- First reduction gear in the wheel drive of a toy car: 3.2 to 1 from the motor, then on to a second gear.
- Datum: inboard wall of the gear room, distances along the gear's pin. The room is 9 mm long.
- Pin: steel, 1.5 mm, fixed.
- Motor pinion: acetal, module 0.4, 10 teeth, shift +0.35, 20 degrees, from 0.2 to 2.7 mm, axis 8.4 mm away.
- Second gear: acetal, module 0.4, 34 teeth, shift -0.35, from 2.7 to 4.7 mm, axis 8.8 mm away. Its 3.3 mm hub lies beside this gear from 0.3 to 2.7 mm.
- Speed up to 4,700 rpm; torque 4 mN m with the motor stalled. Greased.
- Yearly need 200,000, two per car.

Both mating gears are acetal, so this one is PA6; unlike plastics wear less on each other. The loads are small: 4 mN m on the pinion's 2 mm pitch radius is 2 N, or about 7 MPa in a tooth over 2 mm of face.

The centre distances settle the teeth: 32 on the wheel and 10 on the pinion, with shifts opposite to their mates. Wheel and pinion are moulded in one, along the pin, with a 1.6 mm running bore. A 3.3 mm hub carries on from the pinion to 8.7 mm, so the gear cannot slide out of mesh along its pin.

The 2 mm wheel is cored to a 1.1 mm web for even cooling. The gate sits in a 0.4 mm dimple, so its stub does not rub on the wall.

CAD program (build123d, mm):

```python
"""First wheel gear. Its pin lies along Z, which points outboard; the inboard wall of the gear room is at z = 42.7."""

import math
from build123d import *

DRAFT = 1
PIN_DRAFT = 0.6
GATE_DIMPLE = (1.8, 0.4)  # it sinks the gate's stub in the face of a gear
PINION, SHIFT, PRESSURE_ANGLE, THINNING = 10, 0.35, 20, 0.045
DRIVE_MODULE, DRIVE_TEETH = 0.4, (32, 34, 36)
DRIVE_LEVELS = [(43, 45), (45.4, 47.4), (47.9, 51.4)]
DRIVE_PIN_D = 1.5
GEAR_PLAY = 0.1
GEAR_HUB_D = 3.3
GEAR_WEB = 1.1
DRIVE_GATE_R = (2.7, 1.2)


def polar(radius, angle, about=(0, 0)):
    return about[0] + radius * math.cos(math.radians(angle)), about[1] + radius * math.sin(math.radians(angle))


CUT = Mode.SUBTRACT


def slope(height, draft=DRAFT):
    return abs(height) * math.tan(math.radians(draft))


def boss(d, z0, z1, draft=PIN_DRAFT, at=(0, 0)):
    """A round post or hole, d across at z0, that narrows toward z1."""
    plane = Plane((*at, z0), x_dir=(0.8, 0.6, 0), z_dir=(0, 0, z1 - z0))
    return Solid.make_cone(d / 2, d / 2 - slope(z1 - z0, draft), abs(z1 - z0), plane) if draft else Solid.make_cylinder(d / 2, abs(z1 - z0), plane)


def teeth_face(module, count, shift, z):
    """Involute teeth with round roots at height z, the first on +X."""
    angle = math.radians(PRESSURE_ANGLE)
    pitch = module * count / 2
    base, root, tip = pitch * math.cos(angle), pitch + module * (shift - 1.25), pitch + module * (shift + (0.85 if shift > 0 else 1))
    low = root + 0.27 * module
    foot = max(base, low)

    def half(radius):
        flank = math.acos(min(base / radius, 1))
        return math.degrees((module * (math.pi / 2 + 2 * shift * math.tan(angle)) - THINNING) / (2 * pitch) + math.tan(angle) - angle - math.tan(flank) + flank)

    edges = []
    for k in range(count):
        spot = lambda radius, side, tooth=k: (*polar(radius, 360 * tooth / count + side * half(radius)), z)
        up, down = ([spot(radius, side) for radius in (foot, (foot + tip) / 2, tip)] for side in (-1, 1))
        edges += [Edge.make_three_point_arc(*up), Edge.make_line(up[2], down[2]), Edge.make_three_point_arc(*down[::-1])]
        ends = [spot(low, 1), spot(low, -1, k + 1)] if foot > low + 0.05 else [down[0], spot(foot, -1, k + 1)]
        edges.append(Edge.make_three_point_arc(ends[0], spot(root, 0, k + 0.5), ends[1]))
        if foot > low + 0.05:
            edges += [Edge.make_line(down[0], ends[0]), Edge.make_line(ends[1], spot(foot, -1, k + 1))]
    return Face(Wire(edges))


def teeth(module, count, z0, z1):
    return Solid.extrude(teeth_face(module, count, SHIFT if count == PINION else -SHIFT, z0), (0, 0, z1 - z0))


def cluster_gear(wheel, pinion, bore, hub=None):
    """A wheel (module, teeth, from, to) and a pinion (module, from, to) on one bore. The wheel is cored to a web from the pinion's side."""
    module, count, z0, z1 = wheel
    face, web = (z1, z0 + GEAR_WEB) if pinion[2] > z1 else (z0, z1 - GEAR_WEB)
    with BuildPart() as gear:
        add(teeth(*wheel))
        add(boss(module * (count - 9), face, web, 3) - boss(pinion[0] * (PINION + 3.5), face, web, -3), mode=CUT)
        add(teeth(pinion[0], PINION, *pinion[1:]))
        if hub:
            add(boss(GEAR_HUB_D, *hub, 0))
        add(boss(bore + GEAR_PLAY, -30, 60, 0), mode=CUT)
    return gear.part


def gate_dimple(radius, face, way):
    return boss(GATE_DIMPLE[0], face, face + way * GATE_DIMPLE[1], 20, (radius, 0))


step = DRIVE_LEVELS[2][0] - 0.1
with BuildPart() as gear:
    add(cluster_gear((DRIVE_MODULE, DRIVE_TEETH[0], *DRIVE_LEVELS[0]), (DRIVE_MODULE, DRIVE_LEVELS[0][1], step), DRIVE_PIN_D, (step, DRIVE_LEVELS[2][1])))
    add(gate_dimple(DRIVE_GATE_R[0], DRIVE_LEVELS[0][0], 1), mode=CUT)

result = gear.part
```
